This piece joins the end of a swinging lever to the rail of an attic ladder. At the lever it turns on an 8 mm pin, with a 0.5 mm shim between it and the lever's flat face, which it crosses as the arm folds. At the rail it turns on a 5/16-18 bolt, 247 mm along from the pin, and there its middle plane must lie 20 mm further from the lever, parallel to it. It pulls with 270 N when the door is shut and 500 N under a climber, always in the bolt's plane. Production is 50,000 a year; the attic is unheated and the tumbler takes pieces up to 300 mm.

The 20 mm offset turns a 500 N pull into 10 N m of bending. The pull runs in the bolt's plane, so the pin end has to take all of it, and the section through the pin's hole sees 10 N m / 58 mm³ plus the direct pull, about 180 MPa. Flat wire of S355, 21 × 5.5 mm, leaves a margin of nearly two.

The bar stays flat for about 150 mm from the pin, so it can cross the lever. It then climbs at 14° and levels out for the bolt. The bends have a 25 mm centre-line radius, about four thicknesses on the inside, and the last one ends 6 mm short of the bolt hole.

Holes are 8.2 mm for the pin and 8.5 mm for the bolt, so both turn. One press tool forms the offset, crops the convex ends, pierces and coins. At 273 mm the link still fits the tumbler; zinc plating follows.

CAD program (FreeCAD, mm):

```python
"""Ladder link."""

import FreeCAD as App
import Part
from FreeCAD import Vector
from math import cos, radians, sin, tan

bar_w = 21
bar_t = 5.5
edge_r = 2  # the wire's edge is nearly a half round
crop_r = 16
coin = 0.2  # chamfer that presses the burr back at a hole
ladder_length = 247
ladder_bend = 153
ladder_offset = 20  # from the bar's middle plane at the pin to that at the bolt
ladder_angle = 14
ladder_r = 25
ladder_end = 13
bolt_hole = 8.5  # turns freely on a 5/16-18 bolt
run_play = 0.2  # round a shoulder
rivet_shoulder_d = 8
ladder_run = ladder_offset / tan(radians(ladder_angle))
rivet_eye = App.Placement(Vector(0, 0, 0), App.Rotation(Vector(0, 0, 1), 180))
bolt_eye = App.Placement(Vector(ladder_length, 0, ladder_offset), App.Rotation())
rivet_bore = rivet_shoulder_d + run_play
ladder_holes = [(rivet_eye, rivet_bore), (bolt_eye, bolt_hole)]


def ladder_path():
    a = radians(ladder_angle)
    setback = ladder_r * tan(a / 2)  # from a corner to where its bend starts
    dx, dz = setback * cos(a), setback * sin(a)
    top_bend = ladder_bend + ladder_run
    # from a bend's level end to its middle
    mx, mz = ladder_r * sin(a / 2), ladder_r * (1 - cos(a / 2))

    p1 = Vector(-ladder_end, 0, 0)
    p2 = Vector(ladder_bend - setback, 0, 0)
    p3 = Vector(ladder_bend + dx, 0, dz)
    p4 = Vector(top_bend - dx, 0, ladder_offset - dz)
    p5 = Vector(top_bend + setback, 0, ladder_offset)
    p6 = Vector(ladder_length + ladder_end, 0, ladder_offset)
    curves = [
        Part.LineSegment(p1, p2),
        Part.Arc(p2, p2 + Vector(mx, 0, mz), p3),
        Part.LineSegment(p3, p4),
        Part.Arc(p4, p5 - Vector(mx, 0, mz), p5),
        Part.LineSegment(p5, p6),
    ]
    return Part.Wire([c.toShape() for c in curves])


def bar_section():
    y, z = bar_w / 2 - edge_r, bar_t / 2 - edge_r
    core = Part.makePolygon(
        [
            Vector(-ladder_end, -y, -z),
            Vector(-ladder_end, y, -z),
            Vector(-ladder_end, y, z),
            Vector(-ladder_end, -y, z),
            Vector(-ladder_end, -y, -z),
        ]
    )
    return Part.Face(core).makeOffset2D(edge_r).Faces[0].OuterWire


def scrap(eye, end):
    """What is cropped from a bar to leave a convex end, `end` beyond the hole at `eye`."""
    offcut = Part.makeBox(
        crop_r,
        1.5 * crop_r,
        2 * bar_t,
        Vector(end - crop_r / 2, -0.75 * crop_r, -bar_t),
    ).cut(Part.makeCylinder(crop_r, 2 * bar_t, Vector(end - crop_r, 0, -bar_t)))
    offcut.Placement = eye
    return offcut


bar = ladder_path().makePipeShell([bar_section()], True, False, 1).removeSplitter()

for eye in (rivet_eye, bolt_eye):
    bar = bar.cut(scrap(eye, ladder_end))

for eye, d in ladder_holes:
    bar = bar.cut(Part.makeCylinder(d / 2, 2 * bar_t, eye.Base - Vector(0, 0, bar_t)))
    rims = [
        e
        for e in bar.Edges
        if isinstance(e.Curve, Part.Circle) and abs(e.Curve.Radius - d / 2) < 1e-4
    ]
    bar = bar.makeChamfer(coin, rims)

result = bar
Part.show(result)
```
